The upper deck of a racing quadcopter closes the frame, carries a video unit on cable ties beneath it and holds the antenna mount. With the datum at its centre and y toward the tail, it rests on four 6 mm standoffs at (±14.2, ±31.7), held by M3 countersunk screws with 6 mm heads. The antenna mount hangs below on M2 countersunk screws at (±4, 31.7), and its stem rises past the deck behind y 35.8; a knock pulls each of these screws down with 140 N. At the nose, a 20 mm camera tilts below the middle. Its two side guards stand up ahead of y -41.3, and each has a key 2.4 mm wide at x ±12.5 that reaches 1.3 mm above the deck's underside, back to y -36.2. The deck must stop them from turning. Yearly need: 500.

In flight this deck carries little, so light phenolic laminate will do. It is routed from 2.5 mm sheet, which takes the M3 countersinks and leaves 0.9 mm below them.

Seven stretched hexagons lighten the middle; their 1.1 mm corners suit a 2 mm cutter. Three shallow notches on each side keep the video unit's ties from sliding. A round notch in the nose makes room for the camera, and the tail is cut back in the middle to y 35.4 for the antenna stem.

The guards' keys run in two grooves under the nose, 2.7 mm wide and 1.65 mm deep. That gives 0.15 mm of play on each side and room above the key, so the deck seats on its standoffs and not on the keys. Only 0.85 mm of laminate stays over each groove, which makes this the spot to watch after a sideways knock. The sheet is turned over to cut them, then tumbled.

CAD program (build123d, mm):

```python
"""Top plate."""

from math import radians, tan
from build123d import *

TOP_T = 2.5
THIN_CHAMFER = 0.2  # round the upper rim
POST_X, POST_Y = 14.2, 31.7
QUARTERS = [(-1, -1), (1, -1), (1, 1), (-1, 1)]
M3_CLEAR = 3.2
M3_HEAD = 6
M3_RIM = 0.2
M2_CLEAR = 2.2
M2_HEAD = 4.4
M2_RIM = 0.05
TOP_SINK_D, HOLDER_SINK_D = M3_HEAD + 2 * M3_RIM, M2_HEAD + 2 * M2_RIM
TOP_HALF_W = 18.7
NOSE_Y, NOSE_X = -41, 15
CAMERA_NOTCH_Y, CAMERA_NOTCH_R = -32.5, 10
TOP_SIDE = [  # x, y and radius of each corner, from the nose to the tail
    (19.3, -31.7, 8), (15.8, -20.6, 3), (TOP_HALF_W, -17, 4), (TOP_HALF_W, 16.5, 4), (14.9, 21.3, 4),
    (19.1, 31.3, 10), (16.2, 38, 6.5), (10.6, 40.3, 5.5), (4.3, 35.4, 7)]
NOTCH_YS, NOTCH_R, NOTCH_DEPTH, NOTCH_BLEND_R = (-12, -2.3, 11.7), 2.6, 0.8, 0.8
CELL_W, CELL_R = 9.3, 1.1  # corners rounded for the cutter
CELL_Y, CELL_PITCH, CELL_L = -1, 11, 16.8  # middle row
END_CELL_OFFSET, END_CELL_PITCH, END_CELL_L = 16.2, 10.3, 15.4
HOLDER_SCREW_X = 4
KEY_X, KEY_AHEAD, KEY_W, KEY_H = -1.7, 4.5, 2.4, 1.5  # a key in a groove under the top plate's nose keeps each side guard from turning
KEY_PLAY = 0.15
GROOVE_DEPTH = KEY_H + KEY_PLAY


def four(x, y):
    """A point in each quarter of the frame."""
    return [(sx * x, sy * y) for sx, sy in QUARTERS]


def both_sides(half):
    """Corners of the right half, followed by their mirror images."""
    return half + [(-x, y, r) for x, y, r in reversed(half) if x]


def outline(corners):
    """A face inside corners (x, y, radius)."""
    with BuildSketch(mode=Mode.PRIVATE) as sketch:
        with BuildLine():
            FilletPolyline([c[:2] for c in corners], radius=[c[2] for c in corners], close=True)
        make_face()
    face = sketch.face()
    return face if face.normal_at().Z > 0 else -face


def upper_rim(plate):
    return plate.faces().sort_by(Axis.Z)[-1].outer_wire().edges()


HOLDER_HOLES = [(-HOLDER_SCREW_X, POST_Y), (HOLDER_SCREW_X, POST_Y)]


def cell(length):
    """A honeycomb window: a hexagon stretched along y."""
    shoulder = length / 2 - CELL_W / 2 * tan(radians(30))
    return outline(both_sides([(0, -length / 2, CELL_R), (CELL_W / 2, -shoulder, CELL_R), (CELL_W / 2, shoulder, CELL_R), (0, length / 2, CELL_R)]))


def key_grooves():
    """Two slots under the top plate, open at its nose."""
    with BuildSketch(mode=Mode.PRIVATE) as grooves:
        with Locations((0, NOSE_Y)):
            with GridLocations(2 * (POST_X + KEY_X), 0, 2, 1):
                SlotOverall(2 * (-NOSE_Y - POST_Y - KEY_AHEAD + KEY_PLAY), KEY_W + 2 * KEY_PLAY, rotation=90)
    return grooves.sketch


with BuildPart() as plate:
    with BuildSketch() as plan:
        add(outline(both_sides([(NOSE_X, NOSE_Y, 0), *TOP_SIDE])))
        # Notch over the camera
        with Locations((0, CAMERA_NOTCH_Y - CAMERA_NOTCH_R)):
            Circle(CAMERA_NOTCH_R, mode=Mode.SUBTRACT)
        # Three tie notches a side
        with Locations(*[(side * (TOP_HALF_W + NOTCH_R - NOTCH_DEPTH), y) for side in (-1, 1) for y in NOTCH_YS]):
            Circle(NOTCH_R, mode=Mode.SUBTRACT)
        fillet([v for v in plan.vertices() if abs(v.X) > TOP_HALF_W - NOTCH_DEPTH / 2 and any(abs(v.Y - y) < NOTCH_R for y in NOTCH_YS)], NOTCH_BLEND_R)
        # Honeycomb
        with Locations((0, CELL_Y)):
            with GridLocations(CELL_PITCH, 0, 3, 1):
                add(cell(CELL_L), mode=Mode.SUBTRACT)
            with GridLocations(END_CELL_PITCH, 2 * END_CELL_OFFSET, 2, 2):
                add(cell(END_CELL_L), mode=Mode.SUBTRACT)
    extrude(amount=TOP_T)
    chamfer(upper_rim(plate), THIN_CHAMFER)
    with Locations(Plane.XY.offset(TOP_T)):
        with Locations(*four(POST_X, POST_Y)):
            CounterSinkHole(M3_CLEAR / 2, TOP_SINK_D / 2, counter_sink_angle=90)
        with Locations(*HOLDER_HOLES):
            CounterSinkHole(M2_CLEAR / 2, HOLDER_SINK_D / 2, counter_sink_angle=90)
    # Grooves for the side guards' keys
    with BuildSketch():
        add(key_grooves())
    extrude(amount=GROOVE_DEPTH, mode=Mode.SUBTRACT)

result = plate.part
```
